Between a servo motor's frame and its brake housing sits a ring 30 mm long, through which the power leads enter. Frame and housing are both 170 mm square, with corners cut back to R15 round the motor's four mounting bolts on a 200 mm circle, and have 161 mm seats, at least 6 deep. M8 screws pass through at radius 90: 31°, 121°, 149°, 211°, 301° and 329°, anticlockwise from the right as seen from behind. Measured from the front face, the winding's end (a ring, 109.4 mm inside and 149 mm outside) reaches in to 17 mm, a 148 mm brake plate begins at 22.6 mm and the brake's 154 mm armature at 36.7 mm. On top, a socket base 82 mm wide is held by M5 screws at x = ±36, 6 and 25 mm back; it overhangs the frame, whose top is 85 mm above the axis, and must not touch it. A plug 24.3 x 8 mm goes down through it, centred 12.25 mm back, and an earth lead ends inside in an M4 lug. The joints must be watertight to IP67. The ring passes on 965 N from the rear bearing and 58 N m from the brake; 3,000 a year.

Thick, watertight walls at 3,000 a year suit A356 cast in a gravity die, with 1.1 mm of stock on the faces that are cut.

Both ends carry turned spigots with 0.02 mm of play, so the bracket passes the frame's centring on to the housing. Each has a groove for a 2 mm O-ring, which is squeezed into 1.55 mm. The rear spigot ends at 36 mm, 0.7 mm short of the armature.

The bore is about 151 mm, which clears the winding and the brake plate by more than 1 mm. The top pad is milled at 85.8 mm, so the socket base bears on it alone and passes 0.8 mm above the frame. A 28 x 12.5 mm window with R5 corners lets the plug through.

The earth lug gets a tongue 3.5 mm thick that reaches inward and carries a small boss. Its back lies at 21.8 mm, 0.8 mm short of the brake plate. The rear stays open, so the plug can be seen as it goes home.

The part in CadQuery (millimetres):

```python
"""Rear bracket.

z runs rearward from the bracket's front face, y points up to the socket base, and angles run from x toward y.
BRACKET_Z, HOUSING_Z, STACK_Z, STACK_END, BUS_Z, RING_Z, WINDOW_Z and POWER_Z count from the motor's mounting face, 135.5 further forward.
"""

from math import cos, hypot, radians, sin, sqrt, tan
import cadquery as cq


def polar(radius, angle):
    return radius * cos(radians(angle)), radius * sin(radians(angle))


def around(radius, angles):
    return [polar(radius, angle) for angle in angles]


def spread(count, first=0):
    return [first + 360 * k / count for k in range(count)]


PITCH = {2.5: 0.45, 3: 0.5, 4: 0.7, 5: 0.8, 6: 1.0, 8: 1.25}
TAP_DRILL = {2.5: 2.05, 3: 2.5, 4: 3.3, 5: 4.2, 6: 5.0, 8: 6.8}
CLEAR = {2.5: 2.9, 3: 3.4, 4: 4.5, 5: 5.5, 6: 6.6, 8: 9.0}
TAP_ROOM = 1.6  # pitches of drilled hole under a tap
DRILL_POINT = 140
LEAD_IN = 0.5
STOCK = 1.1
DRAFT_OUT, DRAFT_IN, DRAFT_LOW = 1, 2, 5
BRACKET_Z = 135.5
HOUSING_Z = 165.5
BRACKET_L = HOUSING_Z - BRACKET_Z
MOUNT_PCD = 200
MOUNT_HOLES = around(MOUNT_PCD / 2, spread(4, 45))
BODY_W, RELIEF_R, EDGE_R = 170, 15, 1.5
TOP = BODY_W / 2
RELIEF_X = MOUNT_HOLES[0][0] - RELIEF_R
TIE_R, TIE_ANGLES, SHORT_ANGLES = 90, spread(4, 31), spread(2, 149)
TIES, SHORTS = around(TIE_R, TIE_ANGLES), around(TIE_R, SHORT_ANGLES)
SPIGOT_D = 161
SPIGOT_L = 6
SPIGOT_PLAY = 0.02
GROOVE_DEEP = 1.55
GROOVE_W = 2.6
GROOVE_AT = 1.8
STACK_Z = 33
SHEET = 0.5
SHEETS = 192
STACK_L = SHEET * SHEETS
STACK_END = STACK_Z + STACK_L
CAP_H = 13
BUS_Z = STACK_END + CAP_H
BUS_FLOOR = 1.5
RING_Z = BUS_Z + BUS_FLOOR
RECEPTACLE = (24.3, 8.5, 14)
BRACKET_BORE, BRACKET_PAD_H = 150.6, TOP + 0.8  # the pad holds the power base clear of the frame's ribs
WINDOW_W, WINDOW_L, WINDOW_R, WINDOW_Z = 28, 12.5, 5, RING_Z + RECEPTACLE[1] / 2
TONGUE_Z = 18.3
TONGUE_T = 3.5
TONGUE_W = 16
EARTH_R = 44
EARTH_ANGLE = 45
EARTH_BOSS_D = 11
EARTH_BOSS_H = 3
EARTH_AT = polar(EARTH_R, EARTH_ANGLE)
POWER_Z = 140.5
FOOT_W = 82
BASE_HOLES, BASE_THREAD = [(x, y) for y in (1, 20) for x in (-36, 36)], 9.5


def turned(points):
    """A round piece from its (radius, z) section."""
    return cq.Workplane("XZ").polyline(points).close().revolve(360, (0, 0, 0), (0, 1, 0))


def level(z):
    return cq.Workplane("XY", origin=(0, 0, z))


def top_plane(height, x=0, z=0):
    """A face on the sockets' side: its x is the motor's, its y points forward."""
    return cq.Plane((x, height, z), xDir=(1, 0, 0), normal=(0, 1, 0))


def lean(angle, length):
    return length * tan(radians(angle))


def drill_depth(size, thread):
    """How deep the tap drill's point goes under a thread of this length."""
    return thread + TAP_ROOM * PITCH[size] + TAP_DRILL[size] / 2 / tan(radians(DRILL_POINT / 2))


def tapped(size, thread):
    """A blind tapped hole, from z = 0 downward."""
    core, floor = TAP_DRILL[size] / 2, -thread - TAP_ROOM * PITCH[size]
    return turned([(0, 0), (size / 2, 0), (size / 2, -thread), (core, -thread), (core, floor), (0, -drill_depth(size, thread))])


def body_outline(z=0, inset=0):
    """A square with its corners relieved for the mounting bolts."""
    a, b = TOP - inset, RELIEF_X - inset
    points = [(a, b), (b, b), (b, a), (-b, a), (-b, b), (-a, b), (-a, -b), (-b, -b), (-b, -a), (b, -a), (b, -b), (a, -b)]
    wire = cq.Wire.makePolygon([cq.Vector(x, y, z) for x, y in points], close=True)
    wire = wire.fillet2D(RELIEF_R + inset, [v for v in wire.Vertices() if max(abs(v.X), abs(v.Y)) < a - 0.01])
    return wire.fillet2D(EDGE_R - inset, [v for v in wire.Vertices() if max(abs(v.X), abs(v.Y)) > a - 0.01])


def spigot(d, root, way, length=SPIGOT_L, play=SPIGOT_PLAY):
    """The (radius, z) line of a spigot, from its tip to its root."""
    r = (d - play) / 2
    return [(r - LEAD_IN, root + way * length), (r, root + way * (length - LEAD_IN)), (r, root)]


def seal_groove(d, root, way, width=GROOVE_W, deep=GROOVE_DEEP):
    """The floor of a spigot's O-ring groove: its radius, and the z of both walls."""
    return d / 2 - deep, *sorted((root + way * GROOVE_AT, root + way * (GROOVE_AT + width)))


def groove_ring(groove):
    r, z0, z1 = groove
    return turned([(r, z0), (r + 2, z0), (r + 2, z1), (r, z1)])


def waste(line, z, reach=130):
    """All that a lathe takes off between this outside line and the plane at z."""
    return turned([(line[0][0], z), *line, (reach, line[-1][1]), (reach, z)])


def bore(line):
    return turned([(0, line[0][1]), *line, (0, line[-1][1])])


BRACKET_FRONT = [(72, -SPIGOT_L), *spigot(SPIGOT_D, 0, -1)]
BRACKET_REAR = [(72, BRACKET_L + SPIGOT_L), *spigot(SPIGOT_D, BRACKET_L, 1)]
BRACKET_GROOVES = seal_groove(SPIGOT_D, 0, -1), seal_groove(SPIGOT_D, BRACKET_L, 1)
BRACKET_WINDOW_Z, WINDOW_DEEP = WINDOW_Z - BRACKET_Z, 13.5
BRACKET_TAPS = [(x, POWER_Z - BRACKET_Z + y) for x, y in BASE_HOLES]
EARTH_Z = TONGUE_Z - EARTH_BOSS_H


def opening(z, grow=0):
    """Open from behind, but for the tongue of the earth screw."""
    r, half, corner = BRACKET_BORE / 2 + grow, TONGUE_W / 2 - grow, 6 + grow
    cy = half + corner
    cx = sqrt((r - corner) ** 2 - cy**2)
    scale = r / hypot(cx, cy)
    plane = cq.Plane((0, 0, z), xDir=(*polar(1, EARTH_ANGLE), 0), normal=(0, 0, 1))
    return (
        cq.Workplane(plane)
        .moveTo(EARTH_R, half)
        .lineTo(cx, half)
        .tangentArcPoint((cx * scale, cy * scale), relative=False)
        .threePointArc((-r, 0), (cx * scale, -cy * scale))
        .tangentArcPoint((cx, -half), relative=False)
        .lineTo(EARTH_R, -half)
        .threePointArc((EARTH_R - half, 0), (EARTH_R, half))
        .close()
        .val()
    )


def bracket_casting():
    front, rear, back = -SPIGOT_L - STOCK, BRACKET_L + SPIGOT_L + STOCK, TONGUE_Z + TONGUE_T
    inner, outer, parting = BRACKET_BORE / 2, SPIGOT_D / 2 + STOCK, BRACKET_L + STOCK
    draft = lean(DRAFT_OUT, parting + STOCK)
    casting = cq.Workplane(obj=cq.Solid.makeLoft([body_outline(parting), body_outline(-STOCK, draft)], True))
    # the pad under the power base
    wide, narrow = FOOT_W / 2, FOOT_W / 2 - draft
    pad = (
        cq.Workplane(top_plane(BRACKET_PAD_H))
        .polyline([(wide, -parting), (-wide, -parting), (-narrow, STOCK), (narrow, STOCK)])
        .close()
        .extrude(-6)
    )
    boss = cq.Solid.makeCone(
        EARTH_BOSS_D / 2,
        EARTH_BOSS_D / 2 - lean(DRAFT_LOW, EARTH_BOSS_H),
        EARTH_BOSS_H,
        cq.Vector(*EARTH_AT, TONGUE_Z),
        cq.Vector(0, 0, -1),
    )
    return (
        casting.union(pad)
        .union(level(front).circle(outer).extrude(rear - front))
        .cut(bore([(inner + 0.2 + lean(DRAFT_OUT, TONGUE_Z - front), front), (inner + 0.2, TONGUE_Z)]))
        .cut(bore([(inner, back), (inner + lean(DRAFT_IN, rear - back), rear)]))
        .cut(cq.Workplane(obj=cq.Solid.makeLoft([opening(back), opening(TONGUE_Z, 0.2)], True)))
        .union(cq.Workplane(obj=boss))
    )


bracket = bracket_casting().cut(waste(BRACKET_FRONT, -10)).cut(waste(BRACKET_REAR, 40))
for groove in BRACKET_GROOVES:
    bracket = bracket.cut(groove_ring(groove))
bracket = bracket.cut(level(0).pushPoints(TIES + SHORTS).circle(CLEAR[8] / 2).extrude(BRACKET_L))

window = (
    cq.Workplane(top_plane(BRACKET_PAD_H, z=BRACKET_WINDOW_Z))
    .rect(WINDOW_W, WINDOW_L)
    .extrude(-WINDOW_DEEP)
    .edges("|Y")
    .fillet(WINDOW_R)
)
bracket = bracket.cut(window)

base_tap = tapped(5, BASE_THREAD).val()
for x, z in BRACKET_TAPS:
    bracket = bracket.cut(cq.Workplane(obj=base_tap.moved(top_plane(BRACKET_PAD_H, x, z).location)))

bracket = bracket.cut(level(EARTH_Z).pushPoints([EARTH_AT]).circle(4 / 2).extrude(EARTH_BOSS_H + TONGUE_T))

result = bracket
```
